Under the rubber of a motorcycle footpeg lies a stiff plate that carries the boot across a hollow tray. Datum: the tray's ledge, at the inboard end of the pad's recess.

- The recess is 53 x 91.5 mm. Inside the ledge the tray is open over a 47 mm width.
- A rubber pad is moulded on top and around the edge, to within 0.3 mm of the recess. It must never peel off, and its crown (110 mm radius) stands 12.5 mm above the ledge.
- Three bright bars should show in the pad, just below its surface.
- Two M4 x 12 screws come up from below, 13 mm either side of the centreline and 42.5 mm out. They pass through 3.5 mm seats whose tops lie 12 mm below the ledge.
- Load: a 1,500 N boot, perhaps on 40 mm of the length.
- Rain, salt and boot wear. 4,000 a year.

Plate, bars and screw posts make one zinc die casting, which fills thin shapes and takes bright chrome.

The plate is 4 mm thick. Over the 47 mm opening, with the boot on only 40 mm of length, bending gives 1,500 x 47 / 8 / (40 x 4² / 6) = 83 MPa, which zinc alloy carries. It is 50 mm wide, so it rests 1.5 mm on the ledge at each side and leaves 1.2 mm for rubber round its edge.

Eight holes let the rubber flow through. They are 5 mm across, widened to 7.5 mm in the lower half, so the rubber forms headed rivets and does not rely on a bond to chrome.

Three ribs, 43 x 4 mm at 10 mm pitch, follow the pad's crown 0.8 mm below it. The boot meets rubber first.

Two 8 mm pillars reach down 12 mm to the screw seats and support the middle of the plate. Each is tapped M4, 10 mm deep; the screw enters 8.5 mm.

CAD program (CadQuery, mm):

```python
"""Insert. The origin is on the peg's centreline, 12 mm below the ledge and 6 mm inboard of the recess's inboard end; Z points up and -Y outboard."""

from math import radians, tan
import cadquery as cq

DIE_DRAFT, DIE_BLEND = 2, 0.8  # of the die castings and the pad
PITCH, TAP_DRILL = {4: 0.7, 5: 0.8, 6: 1, 8: 1.25}, {4: 3.3, 5: 4.2, 8: 6.8}  # metric coarse
PEG_L = 101
PEG_W = 60
PEG_ROOT_R = 10
PEG_TIP_R = 16
PEG_TIP_BOW = 3
RIM_W = 3.5
SHROUD_T = 6
LEDGE_Z = 12
PAD_TOP = 24.5
PAD_CROWN_R = 110
PAD_PLAY = 0.3
SLOT_COUNT, SLOT_PITCH, SLOT_Y, SLOT_L, SLOT_W, RIB_SUNK = 3, 10, -48.5, 43, 4, 0.8
PLATE_T, PLATE_INSET, PILLAR_D = 4, 1.2, 8  # the insert carries the boot across the hollow belly
KEY_X, KEY_ROWS, KEY_D, KEY_HEAD_D = 18, (-15, -30, -68, -85), 5, 7.5  # the pad is moulded through these holes in the insert, as rivets
PAD_SCREW_X = 13
PAD_SCREW_D = 4
PAD_SCREW_TAP = 10
PAD_SCREWS = [(x, SLOT_Y) for x in (-PAD_SCREW_X, PAD_SCREW_X)]


def slope(degrees):
    return tan(radians(degrees))


def drill_depth(d, depth):
    return depth + 1.6 * PITCH[d]


def cones(points, z, r1, r2, height):
    """Upright cones that stand on the points at height z."""
    cone = cq.Solid.makeCone(r1, r2, height)
    return (
        cq.Workplane("XY", origin=(0, 0, z))
        .pushPoints(points)
        .eachpoint(lambda loc: cone.moved(loc))
    )


def peg_plan(inset, start):
    """The peg's outline from above, drawn in by inset and beginning at y = -start."""
    x, bow = PEG_W / 2 - inset, inset - PEG_L + PEG_TIP_BOW
    return (
        cq.Sketch()
        .arc((-x, bow), (0, inset - PEG_L), (x, bow))
        .segment((x, bow), (x, -start))
        .segment((x, -start), (-x, -start))
        .segment((-x, -start), (-x, bow))
        .assemble()
        .vertices("<Y")
        .fillet(PEG_TIP_R - inset)
        .reset()
        .vertices(">Y")
        .fillet(PEG_ROOT_R - inset)
        .reset()
    )


def crowned(top):
    """All that lies under the pad's crown when that is top high."""
    return (
        cq.Workplane("XZ", origin=(0, 0, top - PAD_CROWN_R))
        .circle(PAD_CROWN_R)
        .extrude(PEG_L)
    )


def rib(y):
    outline = cq.Sketch().rect(SLOT_L, SLOT_W).vertices().fillet(1.2).reset()
    return (
        cq.Workplane("XY", origin=(0, y, LEDGE_Z + PLATE_T))
        .placeSketch(outline)
        .extrude(PAD_TOP - LEDGE_Z, taper=DIE_DRAFT)
        .intersect(crowned(PAD_TOP - RIB_SUNK))
    )


insert = (
    cq.Workplane("XY", origin=(0, 0, LEDGE_Z))
    .placeSketch(peg_plan(RIM_W + PAD_PLAY + PLATE_INSET, SHROUD_T + PAD_PLAY + PLATE_INSET))
    .extrude(PLATE_T, taper=DIE_DRAFT)
)
for i in range(SLOT_COUNT):
    insert = insert.union(rib(SLOT_Y + (i - (SLOT_COUNT - 1) / 2) * SLOT_PITCH))
insert = insert.union(cones(PAD_SCREWS, 0, PILLAR_D / 2 - 0.3, PILLAR_D / 2, LEDGE_Z))

# the feet of the ribs and the pillars, where they meet the plate
reach = SLOT_PITCH * (SLOT_COUNT - 1) / 2 + SLOT_W
insert = insert.edges(
    cq.selectors.BoxSelector(
        (-SLOT_L / 2 - 1, SLOT_Y - reach, LEDGE_Z - 1),
        (SLOT_L / 2 + 1, SLOT_Y + reach, LEDGE_Z + PLATE_T + 1),
    )
).fillet(DIE_BLEND)

keys = [(x, y) for x in (-KEY_X, KEY_X) for y in KEY_ROWS]
for d, depth in ((KEY_D, PLATE_T), (KEY_HEAD_D, PLATE_T / 2)):
    insert = insert.cut(cones(keys, LEDGE_Z, d / 2, d / 2 - depth * slope(2 * DIE_DRAFT), depth))

# blind tapped holes up the pillars, with their deeper tap drill
for d, depth in (
    (PAD_SCREW_D, PAD_SCREW_TAP),
    (TAP_DRILL[PAD_SCREW_D], drill_depth(PAD_SCREW_D, PAD_SCREW_TAP)),
):
    insert = insert.cut(cq.Workplane("XY").pushPoints(PAD_SCREWS).circle(d / 2).extrude(depth))

result = insert
```
